- Hangs the steering cylinder under the front axle beam, behind it.
- Datum: the middle of the beam's flat underside; x across, y to the rear.
- Beam: 60 wide, tapped M12 at x ±35 and ±105 on y 0, with 16 mm dowel holes at x ±70.
- Cylinder: its mounting face has M12 threads at x ±112, y 127 and 183. The rod's axis runs along x at y 155, 40 below that face.
- Force: up to 21.7 kN along the rod, either way, thousands of times a shift. At full lock one track rod takes all of it, 14 degrees off the rod's line, and so also pulls the rod's end, then at x 166 on that side, forward with 5.4 kN.
- Two 10 mm hoses come down at x ±33, y 72.
- Wet and salted from below. 100 a year.

The rod's force acts 155 mm behind the beam, so the plate must resist turning as well as sliding. At full lock the track rod's forward pull adds to this. The moment is then 21.7 x 0.155 + 5.4 x 0.166 = 4.3 kN m. Over dowels 140 apart that is 30 kN each, and up to 35 kN with their share of the direct forces: 173 MPa in a 16 mm dowel. The screws alone would have to hold this by friction. The dowel holes are reamed with the plate screwed to its beam, so both dowels fit.

The plate's outline and window are plasma-cut from 20 mm S355, 270 x 235, with no bends. Its ten round holes are narrower than the plate is thick, so they are drilled. A 140 x 50 window lets the hoses through and leaves a leg 65 wide on each side. The rod lies 50 below the plate's middle and twists it: 5.3 kN on each leg, 100 mm from the cylinder's axis to the window's front edge, gives at most about 120 MPa. At full lock the forward pull, also 50 below, puts another 0.27 kN m on the two legs together, which adds about 30 MPa. In the plate's own plane each leg takes half the rod's force, 10.9 kN, over half the window's 50 mm, and about 10 kN along its length from the moment: another 27 MPa, so at most about 180 MPa in all.

The part in CadQuery (millimetres):

```python
"""Cylinder plate. z = 0 is its underside, which bears on the cylinder; its top bears on the beam, so the brief's datum lies at z = 20."""

import cadquery as cq

CLEAR = {3: 3.4, 4: 4.5, 5: 5.5, 6: 6.6, 8: 9, 10: 11, 12: 13.5, 14: 15.5, 16: 17.5}  # clearance holes for screws; the 16 mm dowel holes are reamed to size
BEAM_W = 60
CYLINDER_Y = 155
CYLINDER_HALF = 130
BEAM_DOWEL_D = 16
BEAM_DOWELS = [(-70, 0), (70, 0)]
CYLINDER_PLATE_T, BEAM_SCREWS, CYLINDER_SCREWS = 20, [(x, 0) for x in (-105, -35, 35, 105)], [(x, y) for x in (-112, 112) for y in (-28, 28)]


def block(x0, x1, y0, y1, z0, z1, r):
    """A block with its upright edges rounded."""
    return (
        cq.Workplane("XY")
        .box(x1 - x0, y1 - y0, z1 - z0, centered=False)
        .edges("|Z")
        .fillet(r)
        .translate((x0, y0, z0))
    )


def shifted(points, u, v):
    return [(u + x, v + y) for x, y in points]


def make_cylinder_plate():
    return (
        block(-CYLINDER_HALF - 5, CYLINDER_HALF + 5, -BEAM_W / 2, CYLINDER_Y + 50, 0, CYLINDER_PLATE_T, 15)
        .faces(">Z")
        .workplane(origin=(0, 0, CYLINDER_PLATE_T))
        .pushPoints(BEAM_SCREWS + shifted(CYLINDER_SCREWS, 0, CYLINDER_Y))
        .hole(CLEAR[12])
        .faces(">Z")
        .workplane(origin=(0, 0, CYLINDER_PLATE_T))
        .pushPoints(BEAM_DOWELS)
        .hole(BEAM_DOWEL_D)
        .cut(block(-70, 70, 55, 105, 0, CYLINDER_PLATE_T, 20))
    )


result = make_cylinder_plate()
```
